- Joins a gear motor to a robot's track plate and carries the drive axle's inner bearing. Datum: gearbox face z = 0 on the shaft's axis; x runs along the gearbox.
- A 3 mm flange plate stays on the gearbox. Its four M4 screw heads, 7.6 mm across and 2.2 mm high, stand on z = 3 at x = −35 and 13, y = ±15.
- The track plate lies from z = 22 to 25, with a 34.2 mm hole on the axis.
- Flange and track plate both have M4 clearance holes at x = −23 and 1, y = ±25.
- An M5 rail screw with a 9 mm washer, and then its 4 mm key, must pass the block at z = 12, on a line 32 mm from the axis and square to a direction 30° from +x: toward +y on the right track, toward −y on the left.
- A 25 mm Oldham coupling, which takes up small offsets, turns between z = 6 and 32.4.
- Bearing, 28 x 8 mm: z = 33 to 41; it must slide in by hand. A sprocket turns from z = 43.
- Bearing load about 85 N, motor torque 4.3 N m.
- 6 a year.

Axle and track plate must line up through this one piece, so seat and centring nose are milled in one set-up, from 6061. Nothing here centres the motor: its flange can sit 0.25 mm off in its 4.5 mm holes, and the coupling takes that up.

The block fills the 19 mm between flange and track plate and measures 62 x 60 mm, with 14 mm corners. A 34 mm nose passes through the plate's 34.2 mm hole, centres the mount there and ends at z = 42, 1 mm before the sprocket.

A 26 mm bore leaves the coupling 0.5 mm all round. At the nose's end it widens to 28.02 mm, 9 mm deep, so the bearing slides in and rests on a 1 mm shoulder.

Four M4 threads run right through. Screws enter them from both sides, so the motor comes off with its flange while the mount stays on the track. Pockets of 9 mm, 3 mm deep, make room for the motor's screw heads. It is anodised black, with the bearing seat masked: a 20 µm coat would take about 0.02 mm off its diameter, which is all the play that the bearing has.

The model, in CadQuery:

```python
"""Motor mount. Houses the coupling; its nose is centred in the side plate and carries the inner bearing, whose outer ring slides in."""

import cadquery as cq

LEAD_IN = 0.5
SLIP = -0.02
PLATE = 3
BEARINGS = {"F698": (8, 11.5, 19, 6), "608": (8, 12.5, 22, 7), "6001": (12, 17.1, 28, 8)}  # bore, inner ring, outside, width
MOUNT_L, MOUNT_W, MOUNT_CORNER, MOUNT_REACH = 62, 60, 14, 22  # the corners let a key by to the rail screw; reach: from gearbox to side plate
MOUNT_ROOM = 26
MOUNT_HEAD_ROOM = 9
MOUNT_HEAD_DEEP = 3
MOUNT_NOSE = 20
MOUNT_SCREWS = [(x, k * 25) for x in (-23, 1) for k in (-1, 1)]  # beside the gearbox
SPIGOT_D = 34
WORM_BOX_L = 58
WORM_END = 18
WORM_HX = 48
WORM_HY = 30
WORM_MID = WORM_END - WORM_BOX_L / 2
WORM_HOLES = [(WORM_MID + i * WORM_HX / 2, k * WORM_HY / 2) for i in (-1, 1) for k in (-1, 1)]
AXLE_BEARING = MOUNT_REACH + MOUNT_NOSE - 1 - BEARINGS["6001"][3]  # where it begins


def bearing_seat(number, press):
    """Diameter and depth of the bore that takes this bearing."""
    return BEARINGS[number][2] - press, BEARINGS[number][3]


seat, top = bearing_seat("6001", SLIP)[0], MOUNT_REACH + MOUNT_NOSE
mount = (
    cq.Workplane("XY", origin=(WORM_MID, 0, PLATE))
    .box(MOUNT_L, MOUNT_W, MOUNT_REACH - PLATE, centered=(True, True, False))
    .edges("|Z")
    .fillet(MOUNT_CORNER)
)
mount = mount.union(cq.Workplane("XY", origin=(0, 0, MOUNT_REACH)).circle(SPIGOT_D / 2).extrude(MOUNT_NOSE))
mount = (
    mount.copyWorkplane(cq.Workplane("XY", origin=(0, 0, top)))
    .pushPoints([(0, 0)])
    .cboreHole(MOUNT_ROOM, seat, top - AXLE_BEARING)
)
mount = mount.faces(">Z").edges().chamfer(LEAD_IN)
mount = mount.faces("<Z").edges("%CIRCLE").edges(cq.selectors.RadiusNthSelector(0)).chamfer(LEAD_IN)
mount = (
    mount.copyWorkplane(cq.Workplane("XY", origin=(0, 0, PLATE)))
    .pushPoints(WORM_HOLES)
    .circle(MOUNT_HEAD_ROOM / 2)
    .cutBlind(MOUNT_HEAD_DEEP)
)
mount = mount.cut(cq.Workplane("XY").pushPoints(MOUNT_SCREWS).circle(4 / 2).extrude(top))

result = mount
```
